Design the pulley that turns a leaf chain back on itself at the side of a moving fork stage. It runs on a drawn-cup needle bearing, 40 × 47 × 12 mm, on a journal 18 mm long between the stage's side face and a stud head of 50 mm diameter. The chain is 11 mm high and 8.5 mm wide over its pins; its centreline lies 10 mm from the stage's face and must bend at a radius of 66 mm. Nothing may stand out beyond the chain's outer edge at 71.5 mm radius. The radial load is 3.6 kN in work and 15 kN when the fork strikes something, with the chain at up to 0.4 m/s in greasy cold-store air. We need 400 a year.

The chain's plates ride on their edges, so the tread lies half a chain height inside the bend: 66 − 5.5 = 60.5 mm radius. Those edges would wear a soft tread, hence 16MnCr5, turned and case hardened.

The groove is 10 mm wide for a chain of 8.5 mm. Flanges 5 mm high guide the plates and end at 65.5 mm radius, inside the chain's outer edge.

The rim is 15 mm wide. A hub of 56 mm diameter stands 2 mm proud on the stage's side, so that only this small ring can touch the stage. Over the hub the pulley measures 17 mm, which leaves 1 mm of end play on the 18 mm journal.

The bore is 46.97 mm, a press fit for the needle cup. It is ground to this size after hardening, which can move a turned bore by as much as the 0.03 mm of the fit. Six 22 mm holes between hub and rim take out about 0.27 kg and leave 7.5 mm of metal under the tread.

The part in CadQuery (millimetres):

```python
"""Stage pulley."""

import cadquery as cq

PRESS = 0.03

LEAF_H = 11
STAGE_PULLEY_R = 66
STAGE_PULLEY_W = 15
PULLEY_GROOVE = 10
PULLEY_FLANGE = 5
PULLEY_HUB, PULLEY_HOLES = (56, 2), dict(d=22, pcd=84, count=6)
STAGE_NEEDLES = (40, 47, 12)


def section(points):
    """Half a section of radius and height, to be turned about z."""
    return cq.Workplane("XZ").polyline(points).close()


def stage_pulley_section():
    """Its hub faces the stage."""
    tread, side, groove, bore = STAGE_PULLEY_R - LEAF_H / 2, STAGE_PULLEY_W / 2, PULLEY_GROOVE / 2, (STAGE_NEEDLES[1] - PRESS) / 2
    rim, hub, end = tread + PULLEY_FLANGE, PULLEY_HUB[0] / 2, side + PULLEY_HUB[1]
    flange = [(rim - 0.5, side), (rim, side - 0.5), (rim, groove), (tread, groove)]
    return [(bore, end - 0.5), (bore + 0.5, end), (hub, end), (hub, side), *flange, *[(r, -z) for r, z in flange[::-1]], (bore + 0.5, -side), (bore, 0.5 - side)]


holes = (
    cq.Workplane("XY")
    .polarArray(PULLEY_HOLES["pcd"] / 2, 0, 360, PULLEY_HOLES["count"])
    .circle(PULLEY_HOLES["d"] / 2)
    .extrude(STAGE_PULLEY_W, both=True)
)

pulley = section(stage_pulley_section()).revolve(360, (0, 0, 0), (0, 1, 0)).cut(holes)

result = pulley
```
